Groceries and hot meals ride in this part: the cargo space of a delivery robot, at least 40 litres for 20 kg. It must wipe clean, without sharp inner corners, and lift out upward.

Datum: the upper face of the frame plate it hangs in, at the centre of the plate's opening. The opening is 448 x 382 mm with 69 mm corners. M4 threads stand in the plate at x ±232, y ±105. The cargo floor lies 328 mm below, with a 10 mm insulating pad of 240 x 220 mm on it, of firm closed-cell foam, its long side along y. Two windows in the cargo floor, centred on x = 0, run partly under the pad: one 168 mm wide from y -162 to -14, one 170 mm wide from y 32 to 202. The lid closes 8.6 mm above the datum, on a foam seal 10 mm wide that needs a flat land round the mouth.

Spilt drinks and daily washing are normal. We need 60 a year.

A deep, smooth, seamless box at 60 a year calls for vacuum forming. I use 6 mm ABS, with a plug to push the sheet down first, since at 315 mm deep the corners would otherwise thin too much. The 0.153 m² of sheet over the mouth stretches to 0.57 m² of sides and floor, so 6 mm ends at 1.6 mm on average; 3 mm would end at 0.8 mm. The program draws 3 mm throughout. The mould shapes the outside, so the fit stays, and the flange, which hardly stretches, is milled down to 3 mm on top for the lid's seal.

The sheet can't follow a sharp bend from the sides into the flange: it would tear or thin there. So the bend has a 3 mm radius on the outside, which takes 3 of the 6 mm that the tub has round it in the opening. The milled edge of the mouth is rounded by 1 mm, since hands reach in over it; that leaves 12 mm of flat land inside the screws' heads for the 10 mm seal.

The mouth is 430 x 364 mm, which leaves 6 mm round the outside in the opening. The sides draw in by 3 degrees for release, so the floor is still 397 x 331 mm and the tub holds 44 litres. Corners of 60 mm and a 25 mm floor radius wipe clean and help the sheet to stretch.

The bottom rests on the pad. The windows below leave about 20 000 of its 52 800 mm² borne, so 200 N is 10 kPa there, still little for firm foam. The tub's floor reaches past the pad and hangs partly on the rim, but even the whole 200 N would be only 0.13 N per millimetre of the opening's edge. A 23 mm flange covers the opening's edge, gives the lid's seal its land, and takes the four screws outside it.

The part in build123d (millimetres):

```python
"""Tub."""

import functools
from math import radians, tan
from build123d import *

SHEET = 3.04
PLATE = 4.76
WALL = 3  # formed panels
SEAM_GASKET_T = 1.2
CLEAR = {3: 3.4, 4: 4.5, 5: 5.5, 6: 6.6}  # ISO 273 medium
TRAY_TOP = 234
RAIL = 30
SHELL_TOP = 695
DECK_Z = TRAY_TOP + RAIL
DECK_TOP = DECK_Z + SHEET
FLOOR_POST_L = 94.5
FLOOR_Z = DECK_TOP + FLOOR_POST_L
FLOOR_TOP = FLOOR_Z + PLATE
RING_TOP = SHELL_TOP - SEAM_GASKET_T / 2
TUB, TUB_Y, TUB_R, TUB_FLOOR_R, TUB_DRAFT, TUB_FLANGE = (430, 364), 108, 60, 25, 3, 23
TUB_BEND_R, TUB_MOUTH_R = 3, 1  # outside, under the flange; and on the edge that hands reach over
TUB_SCREWS = [(s * (TUB[0] / 2 + 17), TUB_Y + y) for s in (-1, 1) for y in (-105, 105)]
PAD = (240, 220, 10)
TUB_DEPTH = RING_TOP - FLOOR_TOP - PAD[2] - WALL


@functools.cache
def tub_body(wall, past=0):
    """The cargo space, grown by a wall; z = 0 is the upper face of the frame plate."""
    with BuildPart() as body:
        with BuildSketch(Plane.XY.offset(past)):
            grown = wall + past * tan(radians(TUB_DRAFT))
            RectangleRounded(TUB[0] + 2 * grown, TUB[1] + 2 * grown, TUB_R + grown)
        extrude(amount=-TUB_DEPTH - wall - past, taper=TUB_DRAFT)
        fillet(body.faces().sort_by(Axis.Z)[0].edges(), TUB_FLOOR_R + wall)
    return body.part


def pierce(d, places):
    """Round holes in the sketch that is being drawn."""
    with Locations(*places):
        Circle(d / 2, mode=Mode.SUBTRACT)


with BuildPart() as tub:
    with BuildSketch():
        RectangleRounded(TUB[0] + 2 * TUB_FLANGE, TUB[1] + 2 * TUB_FLANGE, TUB_R + TUB_FLANGE)
        pierce(CLEAR[4], [(x, y - TUB_Y) for x, y in TUB_SCREWS])
    extrude(amount=WALL)
    add(tub_body(WALL))
    add(tub_body(0, 2 * WALL), mode=Mode.SUBTRACT)
    for level, radius in ((-2, TUB_BEND_R), (-1, TUB_MOUTH_R)):  # the flange's underside, then its top
        flange_face = tub.faces().filter_by(Axis.Z).sort_by(Axis.Z)[level]
        fillet(flange_face.wires().sort_by(SortBy.LENGTH)[-2].edges(), radius)  # the longest wire is the flange's rim

result = tub.part
```
